A 120 g classroom quadcopter drifts into walls. This piece must meet the wall before the blades do. Origin: rotor axis at the floor; x outward, z up.

- Propeller: 133 mm long, its tips sweeping a 134.3 mm circle, blades between z = 51.9 and 57, hub 7 mm wide from z = 41.4.
- It mounts on a nylon column, pushed on from above by hand: 8.18 mm across at z = 27.5, 7.84 at z = 39.7. The upper bearing and damp air widen it by up to 0.13 mm.
- The column has a web inboard, up to 1.4 mm thick, top at z = 37, and a 1.4 mm gusset outboard, top at z = 31. A hook outboard, its shank's inner face at x = 5.15, catches at z = 39.8.
- Wall contact at 0.5 m/s: 15 mJ, without touching a blade.
- Reach at 45° to the arm: at most 78.7 mm from the axis.
- Little mass, little blocked air; 40,000 a year.

Only the outer side meets walls, so a rail on ribs does the job with less mass than a hoop. The rail is level with the blades, and its inner face is 7.3 mm outside the path of the tips. The side ribs run low, then climb in a curve from about radius 37, and clear the tips by about 3.7 mm.

Glass-filled PP is stiff for its weight. Rail and side ribs are 1.75 mm wide and 3.25 mm high, and the side ribs widen and deepen, to about 5.8 mm high at the collar, where bending is greatest. A middle rib forks into them. Rail and side ribs lie in one dished layer, and the middle rib is open from above and below, so a two-part mould forms them all.

The sleeve, 12.2 mm long, has 0.14 mm of room for the swollen column. Four straight ribs grip at its slit lower end, where it can spring. The inboard slot seats on the web.

The wall contact sets the size of the ribs. With a rail and ribs a fifth slimmer and lower, 1.4 × 2.6 mm at the rail, the blade is reached after 7.7 mm, at an estimated 2 N inward, so only about 2 × 7.7 / 2 = 8 of the 15 mJ is absorbed. Moving that rail out isn't enough: only its middle has room, for at 45° it already reaches 78.6 mm, and the 10 mm to the blades there would give about (2 / 7.7) × 10² / 2 = 13 mJ. So the rail and all ribs are a quarter wider and higher than that, with the extra on the rail's inside and on the ribs' underside. That makes them 1.25⁴ = 2.4 times as stiff, and over the 7.3 mm left they absorb about 2.4 × 8 × (7.3 / 7.7)² = 17 mJ. They block a quarter more air and add about 1.2 g a guard, 4.8 g in all, so the contact brings 15.6 mJ. These sums count only the way inward: the push comes 19 mm above the ribs' roots, so on a smooth wall it also lifts the ribs, which pass only 3.7 mm under the tips, and a blade may be met sooner. As the 2 N is an estimate too, a sample must take 16 mJ at its rail from a smooth wall, clear of the blades, before the mould is cut; if it doesn't, the ribs must grow further downward.

The part in FreeCAD (millimetres):

```python
"""Guard."""

from math import asin, atan2, cos, degrees, hypot, radians, sin, tan

import FreeCAD as App
import Part
from FreeCAD import Vector

DRAFT = 0.8
LEAD_IN = 0.3
PRESS = 0.09  # interference of a moulded seat, across; a pin, lip, barb or shoulder backs each one
PLAY = 0.2  # between mouldings that slide together
CRUSH_RIB_H, CRUSH_RIB_LAND = 0.5, 0.2  # straight ribs in deep, drafted seats
SPOKE_W, GUSSET_TOP = 1.4, 31
COLUMN_D = 7.8
COLUMN_TOP = 41
KEY_TOP = 37
RIB_W, RIB_H, STAY_W = 1.75, 3.25, 2  # sized for the wall contact
ROOT_DEEPER, STAY_DEEPER = 2.75, 1  # on the underside: the ribs deepen toward the collar
GUARD_Z, RAIL_Z = 35.475, 54.175
GUARD_RISE, GUARD_BENDS = (50, 76), (40, 5)  # the ribs climb between these radii
RAIL_REACH, RAIL_R, RAIL_ANGLE, CORNER_R = 75.325, 84.825, 39, 13.525
KNOT, FORK_X, FORK_BLEND = (17.6, 22.8), 31, 3
ROOT_X = 2.25  # the side ribs widen toward the collar
STAY_KNEE, STAY_END = (68, 48.075), (RAIL_REACH + 1.375, 52.275)
COLLAR_D, COLLAR_Z, COLLAR_TOP = 10.2, 27.5, 39.7
COLLAR_PLAY = 0.14  # across: room for the column, which the upper bearing and damp air widen
ORIGIN, UP = Vector(0, 0, 0), Vector(0, 0, 1)


def lean(height):
    """How far a drafted wall leans over that height."""
    return height * tan(radians(DRAFT))


def polar(r, angle):
    return Vector(r * cos(radians(angle)), r * sin(radians(angle)), 0)


def peg(d, z0, z1):
    """A drafted round boss or cored hole, d across at z0, that narrows toward z1."""
    height = abs(z1 - z0)
    return Part.makeCone(d / 2, d / 2 - lean(height), height, Vector(0, 0, z0), Vector(0, 0, 1 if z1 > z0 else -1))


def slab(x, y, z0, z1):
    """A pocket over the ranges x and y at z0, whose long walls are drafted and close in toward z1."""
    inset = lean(z1 - z0)
    section = [(y[0], z0), (y[1], z0), (y[1] - inset, z1), (y[0] + inset, z1), (y[0], z0)]
    face = Part.Face(Part.makePolygon([Vector(x[0], v, z) for v, z in section]))
    return face.extrude(Vector(x[1] - x[0], 0, 0))


def crush_rib(r, angle, z0, z1):
    """A wedge rib from z0 to z1: it has its crest at radius r, and widens outward."""
    crest, foot = CRUSH_RIB_LAND / 2, CRUSH_RIB_LAND / 2 + CRUSH_RIB_H
    section = [(r, crest), (r, -crest), (r + CRUSH_RIB_H, -foot), (r + CRUSH_RIB_H, foot), (r, crest)]
    rib = Part.Face(Part.makePolygon([Vector(x, y, z0) for x, y in section])).extrude(Vector(0, 0, z1 - z0))
    return rib.rotated(ORIGIN, UP, angle)


def upright_edges(shape, x0, x1):
    """The upright edges of a prism between x0 and x1."""
    return [e for e in shape.Edges if e.BoundBox.ZLength > 1 and x0 < e.CenterOfMass.x < x1]


def guard_dish(below, above, deeper=0):
    """The dished layer that the guard's ribs lie in, from `below` under their middle line to `above` over it; at the axis it reaches deeper."""
    def line(rise, root):
        return [Vector(r, 0, z + rise - root * max(0, 1 - r / GUARD_RISE[1]))
                for r, z in zip((0, *GUARD_RISE, 2 * RAIL_R), (GUARD_Z, GUARD_Z, RAIL_Z, RAIL_Z))]

    low, high = line(-below, deeper), line(above, 0)[::-1]
    edges = []
    for points, bends, end in ((low, GUARD_BENDS, high[0]), (high, GUARD_BENDS[::-1], low[0])):
        start = points[0]
        for before, corner, after, bend in zip(points, points[1:], points[2:], bends):
            back, on = (before - corner).normalize(), (after - corner).normalize()
            half = back.getAngle(on) / 2
            a = corner + back * (bend / tan(half))
            b = corner + (back + on).normalize() * (bend / sin(half) - bend)
            c = corner + on * (bend / tan(half))
            edges += [Part.LineSegment(start, a).toShape(), Part.Arc(a, b, c).toShape()]
            start = c
        edges += [Part.LineSegment(start, points[-1]).toShape(), Part.LineSegment(points[-1], end).toShape()]
    section = Part.Face(Part.Wire(edges))
    return section.revolve(ORIGIN, UP, 360).rotated(ORIGIN, UP, 180)


def guard_field(apex):
    """The field inside the rail's and the side ribs' centre lines, closed by two lines to x = apex."""
    centre, knot = Vector(RAIL_REACH - RAIL_R, 0, 0), Vector(*KNOT, 0)
    corner = centre + polar(RAIL_R - CORNER_R, RAIL_ANGLE)
    reach = corner - knot
    heading = degrees(atan2(reach.y, reach.x) + asin(CORNER_R / hypot(reach.x, reach.y)))
    a, b, c = (corner + polar(CORNER_R, turn) for turn in (heading + 90, (heading + 90 + RAIL_ANGLE) / 2, RAIL_ANGLE))
    knot_2, a_2, b_2, c_2 = (Vector(p.x, -p.y, 0) for p in (knot, a, b, c))
    edges = Part.makePolygon([a, knot, Vector(apex, 0, 0), knot_2, a_2]).Edges
    edges += [
        Part.Arc(a_2, b_2, c_2).toShape(),
        Part.Arc(c_2, Vector(RAIL_REACH, 0, 0), c).toShape(),
        Part.Arc(c, b, a).toShape(),
    ]
    return Part.Face(Part.Wire(edges))


def stay_section(below, above):
    """The middle rib, which climbs from the fork to under the rail."""
    line = [(FORK_X - 0.5, GUARD_Z), (FORK_X + FORK_BLEND, GUARD_Z), STAY_KNEE, STAY_END]
    return [(x, z - below) for x, z in line] + [(x, z + above) for x, z in line[::-1]]


def collar_room():
    """The taper that slips over the pod's column, with slots for its web and its gusset."""
    column, half = COLUMN_D + 2 * lean(COLUMN_TOP - COLLAR_Z), (SPOKE_W + PLAY) / 2
    bore = column + COLLAR_PLAY
    room = peg(bore, COLLAR_Z, COLLAR_TOP)
    # Four straight ribs grip at the lower end, where the slots let the sleeve spring, and run out below its closed ring
    for angle in range(45, 360, 90):
        room = room.cut(crush_rib((column - PRESS) / 2, angle, COLLAR_Z, KEY_TOP))
    return room.multiFuse([
        Part.makeCone(bore / 2 + LEAD_IN, bore / 2 - LEAD_IN, 4 * LEAD_IN, Vector(0, 0, COLLAR_Z)),
        slab((-COLLAR_D / 2 - 0.5, 0), (-half, half), COLLAR_Z, KEY_TOP),
        slab((0, COLLAR_D / 2 + 0.5), (-half, half), COLLAR_Z, GUSSET_TOP + PLAY),
    ]).removeSplitter()


# Rail, side ribs and fork, with a blended root for the middle rib
height = Vector(0, 0, RAIL_Z + RIB_H)
outer_window = guard_field(FORK_X).makeOffset2D(-RIB_W / 2, join=2).extrude(height)
outer_window = outer_window.makeFillet(3, upright_edges(outer_window, 0, FORK_X))
diamond = [(ROOT_X, 0), (KNOT[0], -KNOT[1]), (FORK_X, 0), KNOT, (ROOT_X, 0)]
inner_window = Part.Face(Part.makePolygon([Vector(x, y, 0) for x, y in diamond]))
inner_window = inner_window.makeOffset2D(-RIB_W / 2, join=2).extrude(height)
inner_window = inner_window.makeFillet(1.5, upright_edges(inner_window, 0, FORK_X))
guard = guard_field(0).makeOffset2D(RIB_W / 2).extrude(height)
guard = guard.cut(outer_window).cut(inner_window)
root = Part.makeBox(FORK_BLEND, STAY_W, height.z, Vector(FORK_X, -STAY_W / 2, 0))
guard = guard.fuse(root).removeSplitter()
guard = guard.makeFillet(FORK_BLEND, upright_edges(guard, FORK_X, FORK_X + 1))
guard = guard.common(guard_dish(RIB_H / 2, RIB_H / 2, ROOT_DEEPER))
section = stay_section(RIB_H / 2 + STAY_DEEPER, RIB_H / 2)
stay = Part.Face(Part.makePolygon([Vector(x, -STAY_W / 2, z) for x, z in section + section[:1]]))
guard = guard.fuse(stay.extrude(Vector(0, STAY_W, 0))).removeSplitter()
# Collar: a long sleeve, whose inboard slot seats on the pod's web
guard = guard.multiFuse([peg(COLLAR_D, GUARD_Z, end) for end in (COLLAR_TOP, COLLAR_Z)]).removeSplitter()
guard = guard.cut(collar_room()).removeSplitter()

result = guard
Part.show(result)
```
